Second water tank of a window cleaning robot, for at least 15 ml of water or glass cleaner. It hangs inside the cover, and the user fills it through the cover's top wall.

Datum: the middle of the tank's lower end, which a separate lid closes for good; z runs up toward the filler, y away from the glass.
- Top wall: inner face at z 52.9, outer face at z 55.1, with an 11.3 mm hole at x 1.5, y -4. A 4 mm foam ring with an 11 mm bore seals behind it.
- Stopper: 8.5 mm, soft, to be squeezed by 0.5 mm.
- Two bosses of the cover for 2.9 mm screws at x 18, z 4.5 and 22.5; they end at y 7.5 and 7.3.
- A felt strip, 3 mm thick, stands lengthwise in the tank at y 5 and must be held at its upper end.

A pump and a sensor leave 26 mm across for the body. On the glass side, a roller's hood rises to y -12.5 under it. We build 30,000 a year.

Copolyester bears glass cleaner, and clear walls make it easy to see the weld. The body is a 24 mm square box, 50 mm long, with 1.8 mm walls. That leaves 1 mm each to the pump and the sensor and 0.5 mm to the roller's hood, and holds about 18 ml.

It is moulded open at the lower end, so one core forms the whole chamber and the lid's seam is a flat square. A pin from the filler's end forms the neck's bore. All walls lean 0.6 degrees for release.

The neck is 11 mm outside and 8 mm inside. It ends 0.3 mm short of the wall's outer face, so a flap can lie flat over it. The tank's end stands 2.9 mm behind the wall and squeezes the 4 mm foam by about a quarter.

A flange on one side carries both screws. Their holes lie across the draw, and one slide cores them. Two ribs, 3 mm apart at the far end, take the felt.

The model, in build123d:

```python
"""Inner tank. z runs from the open end up toward the filler; y runs from the tank's middle away from the glass."""

import math
from build123d import *

THIN = 1.8
RIB = 1.4
DRAFT, FINE_DRAFT = 1, 0.6  # degrees; this tank's walls all take the second
LEAD = 0.4
LAND = 2.8
CLEAR = 3.3
EAR_T = 2.5
NECK_AT, NECK_D, NECK_OUTSIDE, NECK_L = (-84, 33), 8, 11, 4.8  # filler of the inner tank, which passes through the wall
TANK_X = -82.5
TANK_Z = 37
TANK_W = 24
TANK_L = 50
TANK_FLANGE_X, TANK_FLANGE_Y, TANK_FLANGE_L, TANK_HOLES = 18, 6, 27, (4.5, 22.5)  # about the tank's open end
TANK_PORT_Y = 5
TANK_WICK_T = 3
CUT = Mode.SUBTRACT
ASIDE = Mode.PRIVATE


def slope(angle):
    return math.tan(math.radians(angle))


def turned(*profile):
    """A solid of revolution about z from (radius, z) corners."""
    return Solid.revolve(Face(Wire.make_polygon([(r, 0, z) for r, z in profile])), 360, Axis.Z)


def disc(d, z0, z1):
    return Solid.make_cylinder(d / 2, abs(z1 - z0), Plane.XY.offset(min(z0, z1)))


def post(d, root, tip, angle=FINE_DRAFT):
    """A drafted boss or core, d across at its tip."""
    return turned((0, root), (d / 2 + abs(tip - root) * slope(angle), root), (d / 2, tip), (0, tip))


def bore(d, mouth, floor, lead=LEAD):
    """A cored hole: a lead-in at its mouth, then draft, and a straight land at its floor."""
    inward, taper = math.copysign(1, floor - mouth), max(abs(floor - mouth) - lead - LAND, 0)
    r = d / 2 + taper * slope(FINE_DRAFT)
    land = [(d / 2, floor - inward * LAND)] if taper else []
    return turned((0, mouth), (r + lead, mouth), (r, mouth + inward * lead), *land, (d / 2, floor), (0, floor))


def drafted(sketch, root, tip, angle=DRAFT):
    """The sketch extruded from root to tip, its sides leaning in toward the tip."""
    prisms = [Solid.extrude(face.moved(Pos(0, 0, root)), (0, 0, tip - root)) for face in sketch.faces()]
    if not angle:
        return prisms
    neutral = Plane((0, 0, root), z_dir=(0, 0, tip - root))
    return [p.draft([f for f in p.faces() if abs(f.normal_at().Z) < 0.5], neutral, angle) for p in prisms]


def slab(w, l, root, tip, r=0, angle=FINE_DRAFT, turn=0):
    """A drafted block, rib or pocket, w x l at its root, with corners of radius r."""
    with BuildSketch(mode=ASIDE) as plan:
        RectangleRounded(w, l, r, rotation=turn) if r else Rectangle(w, l, rotation=turn)
    return drafted(plan.sketch, root, tip, angle)[0]


TANK_NECK = (TANK_X - NECK_AT[0], NECK_AT[1] - TANK_Z)


def tank_holes():
    return [Plane((TANK_FLANGE_X, TANK_FLANGE_Y, z), z_dir=(0, 1, 0)) * disc(CLEAR, -EAR_T, EAR_T) for z in TANK_HOLES]


def wick_ribs(root, tip):
    return [Pos(0, TANK_PORT_Y + side * (TANK_WICK_T + RIB) / 2) * slab(TANK_W / 2, RIB, root, tip, 0, 3) for side in (-1, 1)]


with BuildPart() as tank:
    add(slab(TANK_W, TANK_W, 0, TANK_L, 4))
    with Locations((TANK_FLANGE_X - 2, TANK_FLANGE_Y)):
        add(slab(12, EAR_T + 2 * TANK_FLANGE_L * slope(FINE_DRAFT), 0, TANK_FLANGE_L))
    with Locations(TANK_NECK):
        add(post(NECK_OUTSIDE, TANK_L, TANK_L + NECK_L))
    add(slab(TANK_W - 2 * THIN, TANK_W - 2 * THIN, 0, TANK_L - THIN, 4 - THIN), mode=CUT)
    with Locations(TANK_NECK):
        add(bore(NECK_D, TANK_L + NECK_L, TANK_L - THIN, 0.5), mode=CUT)
    add(wick_ribs(TANK_L - THIN, TANK_L - THIN - 4))
    add(tank_holes(), mode=CUT)

result = tank.part
```
